Design the piece that carries five finger modules under a central rod. Datum: its underside and the rod's axis.

- Modules hang at 90°, 162°, 234°, 306° and 18°. Each is 31 mm wide and held by two M4 screws from above, 10 mm apart across the radius, which must slide from radius 31.5 to 46.5 mm.
- Each module has a key on top, 2.96 mm wide, 2 mm high and 12 mm long, its four upright corners rounded to 1.2 mm, centred at radius 35 to 50 mm. It must keep the module radial.
- At the outer setting a 2.5 mm hex key must pass from above at radius 63 mm, 10.6 mm either side of the module's centreline.
- Rod on top: 8 mm square end, up to 5 mm deep, corners 1.8 mm and one of 3 mm at 45°; M6 countersunk screw from below.
- Rod clamp on top: M5 screws at radius 16 mm, at 103° and 283°.
- Knock: 200 N on a module, 49 mm below and 73.5 mm out.
- 100 a year.

Five sliding modules need metal only along five lines, so the plate is a star with 29 mm arms and round hollows between them. The arms end at radius 63 mm with 12 mm corners, which lets the hex key pass at 10.6 mm from the centreline.

An inward knock bends an arm with 200 N x 54 mm = 10.8 N m. Through the slots and groove a 10 mm thickness has a section modulus of about 314 mm³, so the stress is about 34 MPa, low for 6061.

Each arm has two 4.2 mm slots with 15 mm of travel, and a groove 3 mm wide and 2.2 mm deep underneath. The key has 0.04 mm of play in it.

The rod's square socket is 5 mm deep in the top; a countersink in a shallow spot face takes its screw from below. Everything opens up or down, so I mill it from plate in two set-ups.

CAD program (CadQuery, mm):

```python
"""Star plate."""

import math
import cadquery as cq

FINGERS = 5
ARM_ANGLES = [90 + 360 / FINGERS * k for k in range(FINGERS)]  # rear, rear left, front left, front right, rear right
GRIP_R = 44  # axis to the module's reference face at the outer setting; MOUNT_X and GUIDE_X count from it
SPACING_TRAVEL = 15
EDGE = 0.4  # broken edges
KEY_PLAY = 0.04  # the rod's square in its socket, and each module's key in its groove
SCREWS = {3: (5.5, 3, 2.5, 0.5, 3.4), 4: (7, 4, 3, 0.7, 4.5), 5: (8.5, 5, 4, 0.8, 5.5), 6: (10, 6, 5, 1, 6.6)}
CLEAR = {d: row[4] for d, row in SCREWS.items()}
MOUNT_PITCH = 10
MOUNT_X = 2.5
GUIDE_X = 6
GUIDE_L = 12
GUIDE_H = 2
PLATE_T = 10
ARM_R, ARM_W, ARM_END_R, HOLLOW_R = 63, 29, 12, 10
SLOT_W = 4.2
SLOT_R1 = GRIP_R + MOUNT_X
SLOT_R0 = SLOT_R1 - SPACING_TRAVEL
GROOVE_W, GROOVE_DEPTH = 3, GUIDE_H + 0.2  # under each arm, for the module's key
GROOVE_R1 = GRIP_R + GUIDE_X + GUIDE_L / 2 - 1  # centres of its round ends, which the key doesn't touch
GROOVE_R0 = GRIP_R + GUIDE_X - GUIDE_L / 2 + 1 - SPACING_TRAVEL
PLATE_SPOT_D, PLATE_SPOT = 17.5, 0.5
SINK_D = 14  # for the rod screw's head
PLATE_SUPPORT_ANGLE = 193
ROD_SEAT = 5  # depth of the rod's square socket
SQUARE_AF = 8
SQUARE_R, SQUARE_KEY_R = 1.8, 3  # one corner is rounder, so it fits one way only
SUPPORT_HOLES = 32


def polar(radius, degrees):
    return radius * math.cos(math.radians(degrees)), radius * math.sin(math.radians(degrees))


def axis_distance(edge):
    return math.hypot(edge.Center().x, edge.Center().y)


def square(grow=0):
    """The square on each end of the rod, or grown for its socket, down from the plate's top."""
    return (
        cq.Workplane("XY", origin=(0, 0, PLATE_T))
        .rect(SQUARE_AF + 2 * grow, SQUARE_AF + 2 * grow)
        .extrude(-ROD_SEAT)
        .edges("|Z and >X and >Y")
        .fillet(SQUARE_KEY_R + grow)
        .edges("|Z and (<X or <Y)")
        .fillet(SQUARE_R + grow)
    )


def star_outline():
    corners = []
    for angle in ARM_ANGLES:
        (cos, sin), half = polar(1, angle), 180 / FINGERS
        corners += [(ARM_R * cos - y * sin, ARM_R * sin + y * cos) for y in (-ARM_W / 2, ARM_W / 2)]
        corners.append(polar(ARM_W / 2 / math.sin(math.radians(half)), angle + half))
    return corners


def support_holes(angle):
    return [polar(SUPPORT_HOLES / 2, angle + side) for side in (-90, 90)]


plate = (
    cq.Workplane("XY")
    .polyline(star_outline())
    .close()
    .extrude(PLATE_T)
    .edges("|Z")
    .filter(lambda e: axis_distance(e) > ARM_R)
    .fillet(ARM_END_R)
    .edges("|Z")
    .filter(lambda e: axis_distance(e) < ARM_W)
    .fillet(HOLLOW_R)
    .faces("<Z")
    .edges()
    .chamfer(EDGE)
)

slots = (
    cq.Workplane("XY")
    .pushPoints(
        [
            cq.Location((0, 0, 0), (0, 0, 1), angle) * cq.Location(((SLOT_R0 + SLOT_R1) / 2, y, 0))
            for angle in ARM_ANGLES
            for y in (-MOUNT_PITCH / 2, MOUNT_PITCH / 2)
        ]
    )
    .slot2D(SPACING_TRAVEL + SLOT_W, SLOT_W)
    .extrude(PLATE_T)
)
plate = plate.cut(slots).cut(square(KEY_PLAY / 2)).faces(">Z").edges().chamfer(EDGE)

grooves = (
    cq.Workplane("XY")
    .polarArray((GROOVE_R0 + GROOVE_R1) / 2, ARM_ANGLES[0], 360, FINGERS)
    .slot2D(GROOVE_R1 - GROOVE_R0 + GROOVE_W, GROOVE_W)
    .extrude(GROOVE_DEPTH)
)
spot = cq.Workplane("XY").circle(PLATE_SPOT_D / 2).extrude(PLATE_SPOT)

result = (
    plate.cut(grooves)
    .cut(spot)
    .faces("<Z")
    .workplane(offset=-PLATE_SPOT, origin=(0, 0, 0))
    .cskHole(CLEAR[6], SINK_D, 90)
    .faces(">Z")
    .workplane(origin=(0, 0, 0))
    .pushPoints(support_holes(PLATE_SUPPORT_ANGLE))
    .hole(5)
)
```
